- Turns the ball screw that lifts a robot's quill.
- Belt: 5GT, 260 mm long, 9 wide. Its motor pulley is 80 mm away and must turn at the same speed as the screw.
- Shaft: 10 mm in diameter, 12.7 mm from a 12 mm shoulder to its end, with a 3 × 3 × 10 key.
- A disc, 36 mm in diameter and 1 mm thick, lies against each face and guides the belt.
- An end screw with an 18 mm washer must clamp the whole stack and never seat on the shaft.
- The pulley runs in an opening 41 mm wide.
- Peak screw thrust is 480 N at a lead of 20 mm; it reverses with every stroke, at up to 4,170 rpm.
- 300 a year.

Equal pulleys leave 260 − 2 × 80 = 100 mm of belt on the two half-turns. That is 20 teeth of 5 mm, and an outside diameter of 30.7 mm.

Peak torque is 480 × 0.020 / 2π = 1.5 N m, so the belt pulls only about 96 N. 6061 carries that and adds little inertia to a screw that keeps reversing. The blank is turned, and the 20 round-bottomed grooves are milled straight through. Plain ends allow this, because the guide discs are separate.

The width is 11 mm, which gives the 9 mm belt 2 mm of side room. With both discs the stack measures 13 mm on a 12.7 mm seat, so the end washer clamps the pulley and stops 0.3 mm short of the shaft.

The keyway is 3 mm wide and reaches 6.4 mm from the axis. About 7 mm of metal remains between it and the groove bottoms.

The model, in CadQuery:

```python
"""Screw pulley."""

import math
import cadquery as cq

BELT_PITCH = 5
FLANK_ANGLE = 12
GROOVE_DEPTH, GROOVE_R, GROOVE_TIP_R = 2, 1.5, 0.55  # the pulley's groove: the shape of the belt's tooth, with 0.06 of play a flank
LIFT_TEETH = 20
LIFT_PULLEY_W = 11
LIFT_BORE = 10


def polar(r, angle):
    return r * math.cos(math.radians(angle)), r * math.sin(math.radians(angle))


def pulley_d(teeth):
    return round(teeth * BELT_PITCH / math.pi - 1.14, 1)


def tooth_gap(teeth, width):
    """A groove of a 5GT pulley about the x axis: round root, sloping flanks and rounded tips."""
    r = pulley_d(teeth) / 2
    root, tip_reach = cq.Vector(r - GROOVE_DEPTH + GROOVE_R, 0), r - GROOVE_TIP_R + 0.01  # the tip's radius runs out just over the turned rim
    across = cq.Vector(*polar(1, 90 + FLANK_ANGLE))
    crest_angle = FLANK_ANGLE + math.degrees(math.asin((GROOVE_R + GROOVE_TIP_R + root.dot(across)) / tip_reach))
    tip = cq.Vector(*polar(tip_reach, crest_angle))

    bottom = (root.x - GROOVE_R, 0)
    foot = (root + across * GROOVE_R).toTuple()[:2]
    head = (tip - across * GROOVE_TIP_R).toTuple()[:2]
    shoulder = (tip + cq.Vector(*polar(GROOVE_TIP_R, (crest_angle + FLANK_ANGLE - 90) / 2))).toTuple()[:2]
    crest = polar(tip_reach + GROOVE_TIP_R, crest_angle)
    outside = (crest[0] * 1.1, crest[1] * 1.1)

    def other(point):
        return point[0], -point[1]

    return (
        cq.Workplane("XY")
        .moveTo(*other(foot))
        .threePointArc(bottom, foot)
        .lineTo(*head)
        .threePointArc(shoulder, crest)
        .lineTo(*outside)
        .lineTo(*other(outside))
        .lineTo(*other(crest))
        .threePointArc(other(shoulder), other(head))
        .close()
        .extrude(width)
    )


KEYWAYS = {8: (3, 5.4), 10: (3, 6.4), 12: (4, 7.8), 14: (5, 9.3)}  # DIN 6885, by shaft: width, and depth from the axis


def keyway(shaft, length):
    width, depth = KEYWAYS[shaft]
    return cq.Workplane("XY").center(depth / 2, 0).rect(depth, width).extrude(length)


def make_screw_pulley():
    piece = (
        cq.Workplane("XY")
        .circle(pulley_d(LIFT_TEETH) / 2)
        .circle(LIFT_BORE / 2)
        .extrude(LIFT_PULLEY_W)
        .faces("<Z or >Z")
        .edges()
        .chamfer(0.3)
    )
    groove = tooth_gap(LIFT_TEETH, LIFT_PULLEY_W)
    for i in range(LIFT_TEETH):
        piece = piece.cut(groove.rotate((0, 0, 0), (0, 0, 1), 360 * (i + 0.5) / LIFT_TEETH))
    return piece.cut(keyway(LIFT_BORE, LIFT_PULLEY_W))


result = make_screw_pulley()
```
